The fork joins a robot's bending joint to its last, twisting joint, and swings 125° each way round a neck. From the wrist centre, x points to the tool and y along the bending axis. The neck fills y = −64 to 93 mm, and a 90 mm cap on it reaches 105 mm; its knuckle has a radius of 72 mm and its stem, running back along −x, 61 mm. The bending reducer seats at y = −100 mm, with a pilot of 186 mm and ten M8 on 214 mm; it delivers 3,500 N m at peak. The twisting reducer seats at x = 175 mm, with a pilot of 150 mm and eight M8 on 170 mm. Two greased gears, 130 mm across, turn at x = 0 and 126 mm, from y = 107 to 123 mm. The second one's shaft needs a 62 mm bearing at y = 71 to 95 mm, under a 90 mm cap with three M6 on 76 mm. That shaft ends in a mitre gear, 58 mm across, which drives its twin on the twisting reducer's input; their axes cross at x = 126 mm, y = 0. A bracket for the tool's conduit takes two M6 under the gears, at x = 81 and 171 mm, y = 115 mm. Dust and mist surround it; 400 are built a year.

Two legs, a gear case and three bores on two crossing directions belong in one piece, so that the gears keep their positions. I cast it in ductile iron with side cores and bore the seats afterwards; a weldment would need the same boring and more sealing.

The right leg is a ring, 240 mm outside and 186 inside, and 32 mm thick. Its 27 mm of width puts the M8 threads in the middle of the metal. The left leg is the gear case itself, from y = 97 to 137 mm, open outward for a flat cover. Its pockets are 135 mm across, with 6.5 mm of wall at the sides.

The inner faces stand 4 mm clear of the neck, so the fork slides on from the front while the neck's cap and the first gear's shaft, which reaches y = 122 mm, are still out; shaft and cap then go in through the left leg's 110 mm seat. The body between them is cut to a wedge behind the twisting reducer, because a square back would strike the neck before 125°. A 110 mm seat in the left leg takes the lip seal towards the neck, and the 62 mm bearing bore opens into the gear case, where its shaft goes in.

The model, in CadQuery:

```python
"""Wrist fork."""

from math import cos, radians, sin, tan
import cadquery as cq


def down(z, x=0, y=0):
    return cq.Plane((x, y, z), (1, 0, 0), (0, 0, -1))


def left(y, x=0, z=0):
    return cq.Plane((x, y, z), (1, 0, 0), (0, 1, 0))


def right(y, x=0, z=0):
    return cq.Plane((x, y, z), (1, 0, 0), (0, -1, 0))


def front(x, y=0, z=0):
    return cq.Plane((x, y, z), (0, 1, 0), (1, 0, 0))


def polar(r, angle):
    return r * cos(radians(angle)), r * sin(radians(angle))


def circle(d, count):
    return [polar(d / 2, 180 / count + 360 * k / count) for k in range(count)]


PITCH = {6: 1, 8: 1.25}
TAP_DRILL = {6: 5, 8: 6.8}
STOCK = 3
LEAD_IN = 0.8
GREASE_PLUG = (8, 10)
SHIM = 0.5
WRIST = 235
RING, LAY, CASE_HALF, CASE_IN, CASE_OUT = 120, 126, 74, 97, 137
J5_PILOT, J6_PILOT = 186, 150
J5_SEAT, J6_SEAT = right(-100), front(WRIST - 60)
CAP_SEAT = left(93, LAY)
BACKING_RING = (50, 62, 3)  # DIN 988 S: the abutment of a 3206, in a bore that its gear has to pass
FORK_BRACKET_SEAT = down(-CASE_HALF, LAY, CASE_OUT - 22)  # under the side gears; it holds the conduit between J5 and J6
FORK_NIPPLE, FORK_GREASE = down(-CASE_HALF, LAY / 2, 113), right(-100, LAY + 14)  # in at the side gears, out beside the J6 reducer

# Bolts: at, m, length, grip
J5_CASE_BOLTS = (circle(214, 10), 8, 50, 34)
J6_CASE_BOLTS = (circle(170, 8), 8, 35, 21)
BEARING_CAP_BOLTS = (circle(76, 3), 6, 16, 5.5)
SIDE_COVER_BOLTS = ([(x, z) for x in (-62, LAY / 2, LAY + 62) for z in (62, -62)], 6, 12, 3)
FORK_BRACKET_BOLTS = ([(45, 0), (-45, 0)], 6, 12, 4)


def boss(plane, d, amount):
    return cq.Workplane(plane).circle(d / 2).extrude(amount)


def spun(plane, corners, at=((0, 0),)):
    """Revolves corners (radius, height) about the plane's z, at each of these points."""
    solid = cq.Workplane("XZ").polyline(corners).close().revolve(360, (0, 0), (0, 1)).val()
    return cq.Workplane(plane).pushPoints(at).eachpoint(lambda loc: solid.moved(loc), True)


def flat(plane, length, width, stock=3):
    """The room over a face that is milled across y."""
    return cq.Workplane(plane).rect(length, width).extrude(stock + 1).edges("|Y").fillet(10)


def seat(plane, d, depth):
    r = d / 2
    return spun(plane, [(0, 0), (r + LEAD_IN, 0), (r, -LEAD_IN), (r, -depth), (0, -depth)])


def drilled(plane, at, d, depth, tap=None, point=140):
    r = d / 2
    wall = [(r, -depth), (0, -depth - r / tan(radians(point / 2)))]
    if tap:
        wall = [(tap[0] / 2, -tap[1]), (r, -tap[1])] + wall
    return spun(plane, [(0, 1), (wall[0][0], 1), *wall], at)


def tapped(plane, at, m, depth, drill=None):
    return drilled(plane, at, TAP_DRILL[m], drill or depth + 2 * PITCH[m], tap=(m, depth))


def threads_for(plane, bolts, through=0):
    at, m, length, grip = bolts
    return tapped(plane, at, m, (through or length - grip) + 2 * PITCH[m])


def grease_hole(plane, depth):
    return tapped(plane, [(0, 0)], GREASE_PLUG[0], GREASE_PLUG[1] + 3, depth)


def nipple_hole(plane, depth):
    return tapped(plane, [(0, 0)], 6, 8, depth)


def zero_hole(plane):
    """A gauge's pins enter one on each side of a joint only where that axis stands at zero"""
    return drilled(plane, [(0, 0)], 6, 8, point=118)


def wrist_fork_skin():
    face = J6_SEAT.origin.x + STOCK
    wedge = (  # wedge that clears the neck at 125 degrees
        cq.Workplane(right(CASE_IN + 1))
        .polyline([(80, 0), (150, -95), (face, -95), (face, 95), (150, 95)]).close()
        .extrude(CASE_IN + 80)
        .edges("<X").fillet(38)
    )
    envelope = (
        cq.Workplane("XY")
        .box(200, 210, 192)
        .edges("|X and <Y").fillet(60)
        .edges("|X and >Y").fillet(70)
        .translate((100, 5, 0))
    )
    flange = right(-100 - STOCK)
    web = (
        cq.Workplane(flange)
        .polyline([(30, -114), (face, -72), (face, 72), (30, 114)]).close()
        .extrude(-32 - STOCK)
    )
    side_case = (
        cq.Workplane(left(CASE_IN, LAY / 2))
        .rect(LAY + 2 * CASE_HALF, 2 * CASE_HALF)
        .extrude(CASE_OUT + STOCK - CASE_IN)
        .edges("|Y").fillet(16)
    )
    return (
        wedge.intersect(envelope)
        .union(boss(flange, 2 * RING, -32 - STOCK))
        .union(web)
        .union(boss(left(52, LAY), 94, 50))
        .union(side_case)
    )


def wrist_fork_room():
    gear_bore = (
        cq.Workplane("XY", origin=(LAY, 0, 0))
        .moveTo(0, -33)
        .lineTo(27, -33)
        .tangentArcPoint((31, -29), relative=False)
        .lineTo(31, 50)
        .lineTo(27, 50)
        .lineTo(27, 96)
        .lineTo(43, 96)
        .lineTo(43, 110)
        .lineTo(0, 110)
        .close()
        .revolve(360, (0, 0), (0, 1))
    )
    reducer_bore = (
        cq.Workplane("XY")
        .polyline([(LAY, 0), (LAY, 30.5), (164, 32), (164, 72), (220, 72), (220, 0)]).close()
        .revolve(360, (0, 0), (1, 0))
    )
    return (
        boss(right(-66), 180, 80)
        .union(boss(left(90), 104, 20))
        .union(boss(left(105), 135, 80))
        .union(boss(left(105, LAY), 135, 80))
        .union(gear_bore)
        .union(reducer_bore)
    )


cuts = [
    # J5 reducer
    flat(right(-100, 27), 304, 248, 4),
    seat(J5_SEAT, J5_PILOT, 33),
    threads_for(J5_SEAT, J5_CASE_BOLTS, 33),
    # side gears
    flat(left(CASE_OUT, LAY / 2), LAY + 156, 156),
    seat(left(105), 110, 9),
    boss(left(105, LAY), 92, -12),
    boss(CAP_SEAT, 58.5, -45),
    seat(CAP_SEAT, 62, 22 + SHIM + BACKING_RING[2]),
    threads_for(CAP_SEAT, BEARING_CAP_BOLTS),
    threads_for(left(CASE_OUT), SIDE_COVER_BOLTS),
    # J6 reducer
    cq.Workplane(J6_SEAT).circle(192 / 2).circle(140 / 2).extrude(STOCK + 1),
    seat(J6_SEAT, J6_PILOT, 14),
    threads_for(J6_SEAT, J6_CASE_BOLTS),
    # grease, zero pin and conduit bracket
    nipple_hole(FORK_NIPPLE, 54),
    grease_hole(FORK_GREASE, 72),
    zero_hole(down(-95, 158)),
    threads_for(FORK_BRACKET_SEAT, FORK_BRACKET_BOLTS),
]

part = wrist_fork_skin().cut(wrist_fork_room())
for cut in cuts:
    part = part.cut(cut)

result = part
```
